Anyone who reaches for the guard round an ion gauge should first read that it is hot and carries high voltage. This part carries that warning.

- It goes on a smooth plastic tube, 54.4 mm outside diameter and 104 mm long.
- Two rows of vent slots leave a plain strip between them, 138° wide (65 mm round the curve), along the tube. At one end, the slits of spring tabs run 16 mm into it. The slots must stay open.
- The text should be readable from one side, without turning the tube.
- The surface reaches up to 120 °C, and is wiped with a damp cloth.
- Edges and corners mustn't lift on the curve.
- Nothing may flake off, since vacuum equipment is nearby.
- 3,000 a year.

The label is printed polyester film, which stands the heat and the wiping. It is 0.2 mm thick, thin enough to follow a 27.2 mm radius.

It covers 66° of the tube, which is 27.2 × 66 × π / 180 = 31 mm round the curve. That is under half of the plain strip, so the slots stay open, and narrow enough to be seen from one side. Its 87 mm length uses most of the tube and leaves room for large lettering along it.

The corners have a 3 mm radius, since square ones lift first. With such a simple outline, a steel-rule die cuts it flat, and it takes its curve when it is stuck on.

CAD program (OpenSCAD, mm):

```openscad
// Warning label.

$fn = 360;

GUARD_D = 54.4;
LABEL_ARC = 66;
LABEL_L = 87;
LABEL_CORNER = 3;
FILM = 0.2;

eps = 0.01;
r = GUARD_D / 2;

// Sector of a ring, centred on the x axis.
module sector(inner, outer, arc, height) {
    rotate([0, 0, -arc / 2])
        rotate_extrude(angle = arc)
            translate([inner, 0])
                square([outer - inner, height]);
}

// Waste outside the rounded corner at the lower end of the -y side,
// cut square to the film along the radial edge.
module corner_cut() {
    rotate([0, 0, -LABEL_ARC / 2])
        translate([r - 1, 0, 0])
            rotate([90, 0, 90])
                linear_extrude(height = FILM + 2)
                    difference() {
                        translate([-eps, -eps])
                            square(LABEL_CORNER + eps);
                        translate([LABEL_CORNER, LABEL_CORNER])
                            circle(r = LABEL_CORNER);
                    }
}

module label() {
    difference() {
        sector(r, r + FILM, LABEL_ARC, LABEL_L);
        for (side = [0, 1], end = [0, 1])
            translate([0, 0, end * LABEL_L])
                mirror([0, 0, end])
                    mirror([0, side, 0])
                        corner_cut();
    }
}

label();
```
